Please design the front end of a robot's welding torch, the cup that guides shielding gas round the arc.

All distances are from the shoulder of its insulator, toward the arc.

- Insulator: 21 mm across at the shoulder, then a male M18 × 1 thread from 2 to 15 mm.
- Gas enters the cup through four holes at 19 mm, 15 l/min in all. They are in the tip's holder, which is live too, and 10.5 mm across up to 33 mm.
- Contact tip on the same axis: 8 mm across from 33 to 52 mm, then tapering to 5 mm at its end, 58 mm out. It is live; the cup isn't, and mustn't touch it.
- The wire's end, where the arc burns, is at 76 mm.
- Someone may push the mouth sideways with 150 N.
- It has to unscrew by hand for cleaning. Spatter and radiant heat are constant.

We need 1,000 a year with the robots.

Copper leads heat away from the mouth, and spatter sticks to it less than to steel. The cup is turned from bar, tapped, and painted outside, with a paint that has to bear the heat.

It is 57 mm long, so the tip stands 1 mm out and the welder can see the wire. Inside, a 17 mm bore gives the four gas jets room to mix. It then narrows to 14 mm for the last 12 mm, which straightens the stream. At the mouth about 130 mm² is open, so the gas leaves at a gentle 1.9 m/s. The gap to the live tip is 3 mm at its narrowest.

The outside is 21 mm, flush with the insulator, and tapers to 17 mm at the mouth to get into corners.

The weakest place is the relief behind the thread, 18.3 mm inside 21 mm: 150 N × 57 mm gives 22 MPa there.

CAD program (CadQuery, mm):

```python
"""Gas nozzle. The insulator's shoulder, from which the brief measures, lies at z = 87, and z runs toward the arc."""

import cadquery as cq

INSULATOR_Z = (42, 102)
NOZZLE_SEAT = 87
NOZZLE_THREAD = 18

d, start, end = NOZZLE_THREAD, NOZZLE_SEAT + 2.5, INSULATOR_Z[1] + 3

# (diameter, place) along z
profile = [
    (d + 0.3, NOZZLE_SEAT),
    (21, NOZZLE_SEAT),
    (21, 137),
    (17, 144),
    (14, 144),
    (14, 132),
    (d - 1, 129),
    (d - 1, end),
    (d, end),
    (d, start),
    (d + 0.3, start),
]

nozzle = (
    cq.Workplane("XZ")
    .polyline([(diameter / 2, z) for diameter, z in profile])
    .close()
    .revolve(360, (0, 0, 0), (0, 1, 0))
)

# Both rims of the seat end, and the bore's rim at the arc end
nozzle = nozzle.faces("<Z").edges().chamfer(0.3)
nozzle = nozzle.faces(">Z").edges(cq.selectors.RadiusNthSelector(0)).chamfer(0.3)

result = nozzle
```
